When a robot picks up a pallet, two of these pins enter it, line it up and then carry its weight. Each is held in a 20 mm reamed hole through a steel plate 33 mm thick. The pallet butts against the plate's front face, and has hardened bushes of 20 F7, 50 mm long, with 60 mm of free depth. One bush's bore is 0.6 mm longer along the line of the pins, so that both pins enter any pallet, warm or cold. The pair carries 120 kg, whose centre is 160 mm in front of that face. The arm may arrive 2 mm off line, and the pallet is changed many times a day among chips and coolant. Eighty are needed a year.

Each pin takes half of 120 × 9.81 × 0.16 = 188 N·m. At the plate's face that bends a 20 mm pin at 94,000 / 785 = 120 MPa, even if nothing else helps. Wear counts for more, since the pin slides in a hardened bush at every change. So it is 42CrMo4, turned, hardened and ground.

One grinding makes two diameters that look alike: 20.04 mm for the 32 mm pressed into the plate, and 19.97 mm for the part that enters the bush, where it leaves at least 0.05 mm of play. The step lies at the plate's face.

The pin stands out 58 mm, which stays within the free depth. Its last 10 mm taper to 15 mm, and catch a bush that is up to 2.5 mm off line.

The part in CadQuery (millimetres):

```python
"""Guide pin."""

import cadquery as cq

press = 0.02  # the pin's pressed end is twice this much over its 20 mm hole
coupling_size = (33, 130, 52)
guide_pin = (20, 58)
edge = 0.5

z0 = 1 - coupling_size[0]
pressed_r = guide_pin[0] / 2 + press
guide_r = (guide_pin[0] - 0.03) / 2
tip_r = (guide_pin[0] - 5) / 2

result = (
    cq.Workplane("XZ")
    .moveTo(0, z0)
    .lineTo(pressed_r - edge, z0)
    .lineTo(pressed_r, z0 + edge)
    .lineTo(pressed_r, 0)
    .lineTo(guide_r, 0)
    .lineTo(guide_r, guide_pin[1] - 10)
    .lineTo(tip_r, guide_pin[1])
    .lineTo(0, guide_pin[1])
    .close()
    .revolve(360, (0, 0, 0), (0, 1, 0))
)
```
